A small air receiver lies on the floor beside a motion platform. It needs two cradles that keep it from rolling, each fixed on top of a timber sleeper.
- Datum: the sleeper's top face, below the receiver's axis. The sleeper is 175 mm long across the receiver, 65 mm wide and 55 mm high.
- The receiver is 165 mm in diameter, and its axis lies 125 mm above the datum.
- The cradles are centred 80 mm either side of the receiver's middle. Raised weld seams begin 105.5 mm from the middle and must not be touched.
- Two 5 × 80 mm wood screws come up through the sleeper, 62 mm either side of the axis.
- The receiver weighs about 4 kg and only rests there; it is lifted off for inspection.
- Dry indoor floor; 20 a year.

Each cradle carries some 20 N, so this is a job for pine: cheap, easily shaped, and kind to the receiver's paint. It is routed from a planed board 45 mm thick. Centred at 80 mm, the board ends at 102.5 mm and stays 3 mm clear of the weld seam.

The piece is 160 mm wide and 80 mm high, with a hollow of 82.5 mm radius that fits the receiver. The hollow is 138 mm wide at the top and holds the receiver over 57° on each side of its lowest point. It cannot roll out, yet it lifts straight up. Under it 42.5 mm of wood remains.

From below, two 3.5 mm pilot holes, 27 mm deep, take the 25 mm of screw that comes through the sleeper and keep the wood from splitting.

The part in CadQuery (millimetres):

```python
"""Saddle."""

import cadquery as cq

TANK_D = 165
TANK_Z = 180
SLEEPER = (175, 65, 55)
SADDLE = (160, 45, 80)
CRADLE_SCREWS = (-62, 62)
SADDLE_PILOT = (3.5, 27)


def make_saddle():
    """Lies flat: y is up in the product."""
    width, thickness, height = SADDLE
    tank = (
        cq.Workplane("XY")
        .center(0, TANK_Z - SLEEPER[2])
        .circle(TANK_D / 2)
        .extrude(thickness)
    )
    return (
        cq.Workplane("XY")
        .rect(width, height, centered=(True, False))
        .extrude(thickness)
        .cut(tank)
        .copyWorkplane(cq.Workplane("XZ"))
        .pushPoints([(x, thickness / 2) for x in CRADLE_SCREWS])
        .hole(SADDLE_PILOT[0], SADDLE_PILOT[1])
    )


result = make_saddle()
```
